A 55 kg load port is hoisted onto the front of a wafer tool. Two fixed pins on the tool, one at the port's foot and one at its top, place it; this part connects port and pin.

- Pin: Ø10, passing through an 18 mm wide slot in a flat cross bar of the port and beyond the bar's front face.
- Foot: the port comes down onto the pin from above and may hang 4 mm off to either side.
- Top: the same part, upside down, is slid up onto its pin afterwards.
- Setting: 10 mm up or down on the bar's face from the middle position, then locked.
- Load: at the foot an M6 screw stands on the part's top edge, directly over the pin and with its axis 6 mm before the bar's face. It is turned while it carries the port, 55 x 9.81 = 540 N.
- Room: 76 mm wide; at most 22 mm above the pin's centre.
- Clean room, wiped with alcohol.
- 800 a year, two for each port.

The part must catch a pin under a hanging port, then carry 540 N while the height is set. I mill it from 304 stainless steel, 70 x 38 x 9.5 mm, and passivate it. The screw turns on its edge under load and would rub the coating off anodised aluminium.

An open notch can be lowered onto the pin; a closed hole would have to be aimed exactly. The mouth is 24 mm wide, so the pin may be 7 mm off centre. Flanks at 45° lead it into a seat of Ø10.1.

Two upright slots, 6.6 mm wide and 20 mm between their end centres, give the 10 mm each way. M6 screws with washers lock the plate there.

The jack screw's tip reaches 6 + 3 = 9 mm from the bar, so at 9.5 mm thick the plate supports all of it. On the pin the pressure is only 540/(10 x 9.5) = 5.7 MPa.

The model, in FreeCAD:

```python
"""Adjustment plate. The port is lowered until the lower plate's notch sits on the tool's SEMI E63 datum pin; the upper plate is then slid onto its own."""

import FreeCAD as App
import Part
from FreeCAD import Vector

SIDES = (-1, 1)
CLEARANCE = {2: 2.4, 2.5: 2.9, 3: 3.4, 4: 4.5, 5: 5.5, 6: 6.6, 8: 9}


def slot(length, d, height):
    """An upright slot along y, centred on the origin; length is between the centres of its ends."""
    r, h = d / 2, length / 2
    wire = Part.Wire([
        Part.Arc(Vector(-r, -h, 0), Vector(0, -h - r, 0), Vector(r, -h, 0)).toShape(),
        Part.LineSegment(Vector(r, -h, 0), Vector(r, h, 0)).toShape(),
        Part.Arc(Vector(r, h, 0), Vector(0, h + r, 0), Vector(-r, h, 0)).toShape(),
        Part.LineSegment(Vector(-r, h, 0), Vector(-r, -h, 0)).toShape(),
    ])
    return Part.Face(wire).extrude(Vector(0, 0, height))


HEIGHT_SETTING = 10  # each way, in the slots for the M6 screws that lock the plate
DATUM_PIN_D = 10  # SEMI E63, on the tool
ADJUSTER_SIZE, ADJUSTER_T = (70, 38), 9.5
ADJUSTER_SCREWS = [Vector(side * 48 / 2, 0, 0) for side in SIDES]

seat, mouth, straight, edge = DATUM_PIN_D / 2 + 0.05, 12, -3, -ADJUSTER_SIZE[1] / 2
flank = [(seat, 0), (seat, straight), (mouth, straight + seat - mouth), (mouth, edge)]

plate = Part.makeBox(*ADJUSTER_SIZE, ADJUSTER_T, Vector(-ADJUSTER_SIZE[0] / 2, -ADJUSTER_SIZE[1] / 2, 0))
plate = plate.makeFillet(4, [e for e in plate.Edges if e.BoundBox.ZLength > ADJUSTER_T / 2])

# The notch: a round seat for the pin, opening to the mouth at the lower edge
round_seat = Part.Arc(Vector(seat, 0, 0), Vector(0, seat, 0), Vector(-seat, 0, 0)).toShape()
flanks = Part.makePolygon([Vector(x, y, 0) for x, y in [(-x, y) for x, y in flank] + flank[::-1]])
notch = Part.Face(Part.Wire([round_seat] + flanks.Edges)).extrude(Vector(0, 0, ADJUSTER_T))
plate = plate.cut(notch)

corners = [Vector(side * mouth, flank[2][1], ADJUSTER_T / 2) for side in SIDES]
plate = plate.makeFillet(5, [e for e in plate.Edges
                             if any(e.CenterOfMass.distanceToPoint(c) < 0.01 for c in corners)])

for place in ADJUSTER_SCREWS:
    plate = plate.cut(slot(2 * HEIGHT_SETTING, CLEARANCE[6], ADJUSTER_T).translated(place))

result = plate
Part.show(result)
```
